- Part of a rail cart's frame: seats a left wheel's two bearings and two side guide rollers. Datum: wheel centre in plan; x across, y along the cart.
- Fixed to the undersides of two 60 mm wide beams centred at y = −180 and +180.
- Pillow blocks stand on top, level with the beams' undersides, at x = ±60. M14 bolts at y = ±64.5. Axle 47.6 mm above.
- Wheel 250 mm diameter, 60 mm wide, passing down through.
- Guide rollers hang below on M12 bolts at x = ±66.25, y = 120. Each is set sideways by at least 2 mm and takes 1.2 kN.
- A buffer striker joins the edge at the y = −180 beam: 6 kN along y.
- Wheel load up to 4 kN. Wet floor.
- Twenty a year.

Because the bearings stand on top, the wheel load pulls upward on their bolts: 4 / 4 = 1 kN each, little for M14. Putting the plate under the beams lets that load press it against them, so the welds mainly hold it in place. It is 420 mm long and laps the full 60 mm of each beam.

The wheel's chord at the top face is 231 mm, so the window is 70 × 250 mm.

Each roller bolt has a slot, 19 × 13 mm, lying across the cart. That gives an M12 bolt 3 mm or more either way to set the roller to its rail. At y = 120 the slots fall between the bearing feet and the beam.

15 mm S235 gives the M14 threads a full diameter of depth and the striker a stiff edge. It is laser cut, and tapped after welding.

CAD program (CadQuery, mm):

```python
"""Guide plate. Lies under two cross members; the left bearings stand on it."""

import cadquery as cq

SIDES = (-1, 1)
GUIDE_TUBE_W = 80  # EN 10219 hollow sections here and below
UCP207_BOLTS = 127  # wheel bearings
PILLOW_X = 60
PILLOW_BOLT = 14
PLATE_W, PLATE_T, PLATE_WINDOW = 210, 15, (70, 250)  # wheel plates
GUIDE_ROLLER_D = 50
GUIDE_ROLLER_Y = 120
GUIDE_GAP = 1.25  # a side: passes the widest galvanised tube that EN 10219 allows, 82.2 over its convex faces
GUIDE_SLOT = (19, 13)  # each roller is set to the rail in this slot
FRAME_TUBE_W = 60
END_Y = 330
BAY_Y = 690

PILLOW_BOLTS = [(s * PILLOW_X, t * (UCP207_BOLTS / 2 + 1)) for s in SIDES for t in SIDES]
GUIDE_ROLLER_X = (GUIDE_TUBE_W + GUIDE_ROLLER_D) / 2 + GUIDE_GAP
length = BAY_Y - END_Y + FRAME_TUBE_W
slots = [(s * GUIDE_ROLLER_X, GUIDE_ROLLER_Y) for s in SIDES]

window = cq.Workplane("XY").rect(*PLATE_WINDOW).extrude(PLATE_T).edges("|Z").fillet(8)

plate = (
    cq.Workplane("XY")
    .rect(PLATE_W, length)
    .extrude(PLATE_T)
    .cut(window)
    .faces(">Z")
    .workplane(origin=(0, 0, PLATE_T))
    .pushPoints(slots)
    .slot2D(*GUIDE_SLOT)
    .cutThruAll()
    .faces(">Z")
    .workplane(origin=(0, 0, PLATE_T))
    .pushPoints(PILLOW_BOLTS)
    .hole(PILLOW_BOLT)
)

result = plate
```
